- Carries eight lamps along one side of a flying toy's core, which spins anticlockwise at 3,200 rpm.
- Datum: ball centre, z up, hoop in the XZ plane at +X.
- Lamp strip: 2.7 mm wide, 0.2 mm thick, lamps 0.6 mm high; 45 mm upward and 31 mm downward from z = −4.
- Two ABS eyes, entered from above, 1.95 x 3.15 mm, 2 mm thick. Outer wall and top face: x = 15.3, z = 32.6, and x = 6, z = −38.6. Cement is allowed.
- Fan rim between them: x = 36.2 to 37.2, top z = −3.0. Hoop and hook lie in a bay in the rim, from y = −1.65 to 2.65.
- Steel roller, 3 x 5 mm, 0.28 g, centred at x = 20.6, z = 28.3, balances the core.
- Propeller tips turn at 34.1 mm radius near z = −13.
- Still guard posts at 43.2 mm radius. A squeezed guard must not strike the lamps.
- 200,000 a year.

With lamps and roller the hoop weighs about 1.3 g, and the spin pulls it outward with some 4 N. A hook over the fan's rim takes that pull near the middle, so the ends don't carry it alone. The hook's heel stands on the rim, and the arcs keep the ends latched.

Two arcs, of 44.5 and 34 mm radius, run from rim to eyes and pass the propeller by about 2 mm. The band is 3 mm wide and 1.2 mm thick. The upper arc, which bears the roller in an eye, is deepened to 2 mm. That would make the bare band 4.6 times as stiff; with the lip that runs along it, the arc gets about 2.8 times as stiff.

A sloping lip runs ahead of the lamps and stands 0.2 mm above them, so a squeezed guard rides up on it first. It clears the posts by about 3.3 mm.

Both ends are barbed tenons that spring into the eyes; ABS lets cement lock them. Every feature opens sideways, so the hoop is moulded flat between two plates. The plates part at the lip's underside. Square walls would scrape along the steel for up to 3 mm as the hoop comes out, so they lean 0.5° toward either plate, or 0.03 mm over 3 mm, taken out of the plastic so that every fit stays free. Only the ends of band and lip stay square: the plastic shrinks away from them.

The model, in FreeCAD:

```python
"""Light hoop."""

import math
import FreeCAD as App
import Part
from FreeCAD import Vector

glue_play = 0.1  # a bonded seat
fan_bottom = -5.5
ring_r, ring_h = (37.5, 38.5), 3
ring_z = fan_bottom + ring_h / 2
ring_notch, ring_jog = 0.5, 1.3  # the ring steps inward round the hoop
head_z = 32.6
foot_top = -38.6
hoop_w, hoop_t, hoop_rib = 3, 1.2, 0.8  # the rib deepens the upper arc
hoop_draft = 0.5  # the plates part at the lip's underside, and the walls lean toward both
hoop_gap = 0.4
hoop_x = ring_r[1] - ring_jog + hoop_gap + hoop_t / 2
hoop_arcs = [(44.5, 63), (34, -89)]  # radius and sweep, upward and downward from the fan ring; the lower ends inside its tenon's shoulder
fender_w, fender_h = 1, 1  # a sloping lip runs ahead of the lamps and stands over them: a squeezed cage rides on it
weight_d = 3
weight_at = 39
tenon_t = 1.4
tenon_barb = 0.4
tenon_tip = 1.1
tenons = [(15.3, head_z), (6, foot_top)]  # outer face and shoulder
lug_wall, lug_h = 1, 2
hook_t, hook_depth, hook_play = 1, 1.4, 0.1
strip_reach = (45, 31)


def lean(height):
    """How far a drafted wall of that height leans."""
    return height * math.tan(math.radians(hoop_draft))


def on_hoop(distance, lift):
    """The place at a distance along the hoop from the fan ring, with Z pointing outward."""
    radius = hoop_arcs[distance < 0][0]
    turn = App.Rotation(Vector(0, 1, 0), 90 - math.degrees(distance / (radius + lift)))
    return App.Placement(Vector(hoop_x - radius, 0, ring_z) + turn.multVec(Vector(0, 0, radius + lift)), turn)


def weight_place():
    """The middle of the balance weight in the XZ plane: its eye lies against the hoop's inside."""
    middle = on_hoop(weight_at, 0).multVec(Vector(0, 0, -(weight_d + hoop_t) / 2 - 0.4))
    return middle.x, middle.z


def along_arc(k, section, sweep, start=0):
    """A section of (lift off the hoop's middle, Y), swept along the upper (0) or lower (1) arc, from the fan ring or from the angle start."""
    center = Vector(hoop_x - hoop_arcs[k][0], 0, ring_z)
    axis = Vector(0, 1 if k else -1, 0)
    points = [Vector(hoop_x + lift, y, ring_z) for lift, y in section]
    face = Part.Face(Part.makePolygon(points + points[:1]))
    face.rotate(center, axis, start)
    return face.revolve(center, axis, abs(sweep))


def slab(*corners):
    """A plate across the hoop's width, from its counterclockwise outline in (X, Z). Its walls draw in toward -Y."""
    points, slim = [Vector(x, hoop_w / 2, z) for x, z in corners], []
    for last, point, following in zip(points[-1:] + points, points, points[1:] + points[:1]):
        a, b = (point - last).normalize(), (following - point).normalize()
        shift = lean(hoop_w) / (1 + a.dot(b))
        slim.append(Vector(point.x - shift * (a.z + b.z), -hoop_w / 2, point.z + shift * (a.x + b.x)))
    return Part.makeLoft([Part.makePolygon(outline + outline[:1]) for outline in (points, slim)], True)


def make_light_hoop():
    rest, side, half, slim = fan_bottom + ring_h - ring_notch, hoop_w / 2, hoop_t / 2, lean(hoop_w)
    band = [(-half, side), (half, side), (half - slim, -side), (slim - half, -side)]
    rib = [(-half - hoop_rib, side), (0, side), (0, -side), (slim - half - hoop_rib, -side)]
    fender = [(-half, side), (half + fender_h, side), (half + fender_h - lean(0.4), side + 0.4), (half - 0.2, side + fender_w), (lean(fender_w) - half, side + fender_w)]

    upper, lower = [along_arc(k, band, hoop_arcs[k][1]) for k in (0, 1)]
    stiffener = along_arc(0, rib, hoop_arcs[0][1] - 2.5, start=2.5)

    eye_r = (weight_d + glue_play) / 2
    x, z = weight_place()
    eye = Part.makeCone(eye_r + hook_t, eye_r + hook_t - slim, hoop_w)
    bore = Part.makeCone(eye_r, eye_r + slim, hoop_w)
    eye.Placement = bore.Placement = App.Placement(Vector(x, side, z), App.Rotation(Vector(1, 0, 0), 90))
    hoop = upper.multiFuse([lower, stiffener, eye]).cut(bore)

    parts = []
    for (x, z), rise in zip(tenons, (2, hoop_t - 0.2)):
        end = -lug_h - tenon_tip
        tenon = slab((-tenon_t - 0.4, rise), (-tenon_t - 0.4, 0), (-tenon_t, 0), (-tenon_t, end + 0.3), (0.3 - tenon_t, end), (-0.3, end), (tenon_barb, -lug_h - 0.3), (tenon_barb, -lug_h),
                     (0, -lug_h), (0, 0), (lug_wall, 0), (lug_wall, rise))
        parts.append(tenon.translated(Vector(x, 0, z)))

    inside = ring_r[0] - ring_jog - hook_play  # the hook takes the hoop's outward pull into the fan ring
    heel, tip = ring_r[1] - ring_jog + hook_play, rest - hook_depth  # its heel stands on the ring, so that the arcs keep the barbs latched
    parts.append(slab((hoop_x, tip), (hoop_x, rest + 2 * hook_t), (inside - hook_t, rest + hook_t), (inside - hook_t, tip), (inside - 0.3, tip), (inside, tip + 0.4), (inside, rest),
                      (heel, rest), (heel, tip + 0.4), (heel + 0.4, tip)))
    parts.append(along_arc(0, fender, hoop_arcs[0][1]))
    parts.append(along_arc(1, fender, math.degrees(strip_reach[1] / hoop_arcs[1][0])))
    return hoop.multiFuse(parts).removeSplitter()


result = make_light_hoop()
Part.show(result)
```
